For the end of each robot finger we need a soft pad, 2,500 a year, that grips smooth things such as a telephone without marking them. It is bonded onto a nylon bone that ends in a flat shoulder 12.8 mm across with a spigot 15 mm long, tapering from 6.4 mm at the shoulder to 5.2 mm at its end. The finger presses with 9 N when straight and up to 20 N when closed, on the side or on the very end of the pad.

The pad must be soft, tough and easy to bond, and TPU is all three. A small mould with a core pin for the socket suits the number.

The outside starts at the shoulder's 12.8 mm, so there is no step to catch on things. It narrows to 11 mm over the first 14 mm, then rounds off to a blunt end at 20 mm. That taper also frees it from the mould.

The socket follows the spigot, from 6.5 mm at the mouth to 5.24 mm at the bottom, which leaves a thin film for the adhesive. It is 15.3 mm deep, 0.3 mm more than the spigot is long, so the rim closes on the shoulder before the spigot touches bottom.

That leaves about 3 mm of rubber at the sides and 4.7 mm at the end, where the finger pokes. The gate sits on the rim, where the glued joint hides its mark.

CAD program (OpenSCAD, mm):

```openscad
// Fingertip.

$fn = 96;

TIP_LENGTH = 20;
TIP_R = 6.4;
TIP_PLUG = 15;

// Points strictly between p and q on the arc that leaves p along the direction t
function tangent_arc(p, q, t, steps = 24) =
    let (
        d = q - p,
        n = [-t[1], t[0]],
        k = (d * d) / (2 * (d * n)),
        c = p + k * n,
        r = norm(p - c),
        a = atan2(p[1] - c[1], p[0] - c[0]),
        b = atan2(q[1] - c[1], q[0] - c[0])
    )
    [for (i = [1 : steps - 1])
        let (w = a + (b - a) * i / steps)
        c + r * [cos(w), sin(w)]];

module half() {
    shoulder = [TIP_R - 0.9, TIP_LENGTH - 6];
    crown = [1, TIP_LENGTH];

    polygon(concat(
        [
            [0, TIP_LENGTH],
            [0, TIP_PLUG + 0.3],
            [2.62, TIP_PLUG + 0.3],
            [3.25, 0],
            [TIP_R, 0],
            shoulder
        ],
        tangent_arc(shoulder, crown, [-0.9, TIP_LENGTH - 6]),
        [crown]
    ));
}

module tip() {
    rotate_extrude() half();
}

tip();
```
